This pin joins a hydraulic cylinder's rod to the two arms that it swings. The rod's eye turns on it by about 135° and back at every fold.

Along the pin, from its middle:
- The eye has a bronze bush, 45 bore and 50 long, centred on the middle.
- Two arms, each 30 thick with a 45 bore, are centred 44 to either side.
- Each arm has an M10 set screw at its centre, both from the same side, to hold the pin.
- A frame plate stands 16 beyond one arm, and that gap must stay free.
- Grease must reach the bush through an M10 × 1 nipple at the other end.

The cylinder pushes with 85 kN. 120 pins are needed a year.

With the eye's load spread over 50 and the arms 88 apart, the bending moment is 42.5 kN × (44 - 12.5) = 1.34 kNm. On a 45 pin that makes about 150 MPa, leaving aside the small grease hole, and C45 carries it. The bush sees 85,000 / (45 × 50) = 38 MPa, so the surface matters more than the core: I harden the middle, where the eye runs, and grind the whole diameter to 44.94.

The pin is 118 long and ends flush with both arms, which keeps it off the frame plate. Two flats, 16 wide and 44 from the middle, give the set screws a face to press on, so they stop it both turning and sliding. A 5 mm drilling runs in from the nipple's end, and a 4 mm cross hole lets the grease out at the middle of the bush. Lead-ins of 1.5 at the ends help it through three bores.

CAD program (CadQuery, mm):

```python
"""Crank pin."""

import cadquery as cq

RUN = 0.06  # running clearance, off the shaft
NIPPLE = (10, 8)
GREASE_WAY = 5
ANCHOR_PIN = 45
ARM_T, ARM_OFFSET = 30, 44  # an arm's thickness, and its middle's distance from the pin's middle
CRANK_FLAT, FLAT_W = 20.5, 16
X = cq.Vector(1, 0, 0)
Z = cq.Vector(0, 0, 1)


def drill(point, way, d, depth):
    return cq.Workplane(cq.Plane(origin=point, normal=way)).circle(d / 2).extrude(depth)


def grease_way(mouth, way, length, out):
    """The thread for a nipple and the drilling behind it; out: the way of a cross hole near its end."""
    return (
        drill(mouth, way, *NIPPLE)
        .union(drill(mouth, way, GREASE_WAY, length + 4))
        .union(drill(cq.Vector(mouth) + way * length, out, GREASE_WAY - 1, 60))
    )


def shaft(d, z0, z1, edge=1.5):
    """Half section of a plain pin with a lead-in at each end."""
    return (
        cq.Workplane("XZ")
        .polyline([(0, z0), (d / 2 - edge, z0), (d / 2, z0 + edge), (d / 2, z1 - edge), (d / 2 - edge, z1), (0, z1)])
        .close()
    )


def flats(places, radius):
    """Flats for set screws on the +x side of a pin."""
    return (
        cq.Workplane("XY")
        .pushPoints([(radius, 0, z) for z in places])
        .box(2 * radius, 4 * radius, FLAT_W, centered=(False, True, True))
    )


CRANK_PIN_HALF = ARM_OFFSET + ARM_T / 2

pin = (
    shaft(ANCHOR_PIN - RUN, -CRANK_PIN_HALF, CRANK_PIN_HALF)
    .revolve(360, (0, 0, 0), (0, 1, 0))
    .cut(flats((-ARM_OFFSET, ARM_OFFSET), CRANK_FLAT))
    .cut(grease_way((0, 0, -CRANK_PIN_HALF), Z, CRANK_PIN_HALF, X))
)

result = pin
```
